Two rails run lengthwise inside the bed of a foam cutter and carry the block. Positions are from mid-length and from the rail's top face.

Requirements:
- It fits between two end rails 2,680 mm apart. Their slots lie 20 and 60 mm down and take M8 button heads.
- Two cross bars meet the inner face 350 mm either side of the middle, 60 mm down. Each has two M8 button screws in its end, 40 mm apart, to be tightened after assembly.
- A third bar, at the middle and at the same height, has two M8 threads 40 mm apart in its end. It stands on the floor, and must lift out upward without disturbing the rail.
- Deck supports bolt to the outer face, 20 mm down. A hand-set beam clamps anywhere along the top.
- Load: 725 N, spread evenly.
- Quantity: 240 a year.

Things must clamp along three faces, so slot profile does most of the work: 40 x 80 in 6063-T6, sawn to 2,680 mm and stood on edge. On edge its second moment is 59 cm⁴, about four times that lying flat. Even without the middle prop, 725 N would sag it by 5FL³/384EI = 4.4 mm; the prop halves the span.

Both cores are tapped M8, 26 mm deep, at each end, and line up with the end rails' slots.

The two outer cross bars hang by screw heads in the lower inner slot. Four 11 mm holes from the outer face, at 330 and 370 mm either side of the middle, admit the key.

The middle bar is treated differently. Two 9 mm holes go right through, 20 mm either side of the middle, so that its bolts come out sideways and the bar lifts free.

The model, in CadQuery:

```python
"""Inner rail. z runs along it from one end; x points up from the section's middle, and y toward the outer face."""

from math import sqrt
import cadquery as cq

BOTH = (-1, 1)
CELL, CORE, CORE_D, CORNER_R = 40, 20, 6.8, 2
SLOT_W, SLOT_BEVEL, LIP, SLOT_ROOM, SLOT_STEP, SLOT_DEPTH = 8.2, 1, 2.5, 21, 8, 13.7
PROFILE_WALL, PROFILE_WEB = 1.8, 2.1  # inner walls
ACCESS_D, END_THREAD = 11, 26
FRAME_L = 2800
NEAR_Y, FAR_Y = -FRAME_L / 2 + CELL, FRAME_L / 2 - 2 * CELL  # the ends of the long rails
RAIL_L = FAR_Y - NEAR_Y
BAY_PITCH = 350
THREAD_D, CLEAR_D = 8, 9


def profile(length):
    mouth, room, step, floor = SLOT_W / 2, SLOT_ROOM / 2, CORE - SLOT_STEP, CORE - SLOT_DEPTH
    root = room - (step - floor)
    half = [(mouth + SLOT_BEVEL, CORE), (mouth, CORE - SLOT_BEVEL), (mouth, CORE - LIP), (room, CORE - LIP), (room, step), (root, floor)]
    slot = cq.Workplane("XY").polyline([*half, *[(-x, y) for x, y in half[::-1]]]).close().extrude(length)
    skin, rib = CORE - PROFILE_WALL, room + PROFILE_WALL
    web = step - room - PROFILE_WEB * sqrt(2)
    quarter = [(CORE - rib, skin), (CORE - rib, rib + web), (CORE - floor, floor + web)]
    side = [*quarter, *[(x, -y) for x, y in quarter[::-1]]]
    hollow = cq.Workplane("XY").polyline([*side, *[(-x, y) for x, y in side[::-1]]]).close().extrude(length)
    corners = (
        cq.Workplane("XY")
        .rarray(CELL + skin + rib, skin + rib, 2, 2)
        .rect(skin - rib, skin - rib)
        .extrude(length)
    )
    cores = cq.Workplane("XY").pushPoints([(s * CORE, 0) for s in BOTH]).circle(CORE_D / 2).extrude(length)

    piece = cq.Workplane("XY").rect(2 * CELL, CELL).extrude(length).edges("|Z").fillet(CORNER_R)
    for s in BOTH:
        for turn in (0, 180, -90 * s):
            piece = piece.cut(slot.rotate((0, 0, 0), (0, 0, 1), turn).translate((s * CORE, 0, 0)))
    return piece.cut(hollow).cut(corners).cut(cores)


def end_taps(length):
    taps = cq.Workplane("XY").pushPoints([(s * CORE, 0) for s in BOTH]).circle(THREAD_D / 2).extrude(END_THREAD)
    return taps.union(taps.translate((0, 0, length - END_THREAD)))


def across(points, d, depth=CELL):
    """Holes from the outer broad face, at points (x, z)."""
    return cq.Workplane("XZ", origin=(0, CORE, 0)).pushPoints(points).circle(d / 2).extrude(depth)


def access_wide(points):
    """A way for the key from a broad face to the screw head in the opposite slot."""
    return across(points, ACCESS_D, CELL - SLOT_DEPTH + 2)


result = (
    profile(RAIL_L)
    .cut(end_taps(RAIL_L))
    .cut(access_wide([(-CORE, RAIL_L / 2 + k * BAY_PITCH + s * CORE) for k in BOTH for s in BOTH]))
    .cut(across([(-CORE, RAIL_L / 2 + s * CORE) for s in BOTH], CLEAR_D))
)
```
